Thin sensor leads enter a prosthetic ankle from behind and plug into two circuit boards. A snag on a lead must not reach the plugs.

- The part is fixed to the rear edge of an upright plate, 11 mm thick. The edge has two M2 threads, one above the other, 4.4 mm apart. Their midpoint is the datum.
- On each side two leads, up to 2.5 mm thick, run straight forward to their sockets. Their centres are 16.5 mm out from the plate's middle, 2.5 mm above and below the datum.
- Leads must be replaceable without taking this part off.
- Standard cable ties, 2.5 mm wide and 1 mm thick, are at hand.
- Dry indoor use, five a year.

The leads already have a straight line to their sockets, so the part should meet them there and not bend them. I make a plain bar across the plate's edge, 30.5 mm long. Its ends are 15.25 mm out, which is exactly where a 2.5 mm lead centred at 16.5 mm touches. At 9 mm high, the end face supports both leads of a side.

Near each end a slot of 2 × 3.2 mm runs through the bar from top to bottom. A cable tie passes through it and round the end, and binds both leads against the face. Cutting the tie frees them, with the bar still in place. There are 3 mm of nylon outside the slot to take the pull.

The bar is 8 mm deep, with two 2.4 mm holes for the M2 screws. It is printed in PA12: at five a year nothing else is simpler, and it has no sharp metal edge against the leads.

The model, in CadQuery:

```python
"""Tie bar. x is up, y across and z rearward. A tie through each slot binds the gauge and encoder leads to that end."""

import cadquery as cq

SIDES = (-1, 1)
GAUGE_LEAD_D = 2.5
DRIVER_FACE = 13.5
PORT_LEVEL = DRIVER_FACE + 3
TIE_BAR_SIZE = (8, 9)
TIE_BAR_SCREWS = [(-2.2, 0), (2.2, 0)]


(depth, height), end = TIE_BAR_SIZE, PORT_LEVEL - GAUGE_LEAD_D / 2

slots = (
    cq.Workplane("YZ")
    .pushPoints([(k * (end - 4), depth / 2) for k in SIDES])
    .rect(2, 3.2)
    .extrude(height, both=True)
)
screw_holes = cq.Workplane("XY").pushPoints(TIE_BAR_SCREWS).circle(2.4 / 2).extrude(depth)

bar = (
    cq.Workplane("XY")
    .rect(height, 2 * end)
    .extrude(depth)
    .edges("|Z")
    .fillet(1)
    .cut(slots)
    .cut(screw_holes)
)

result = bar
```
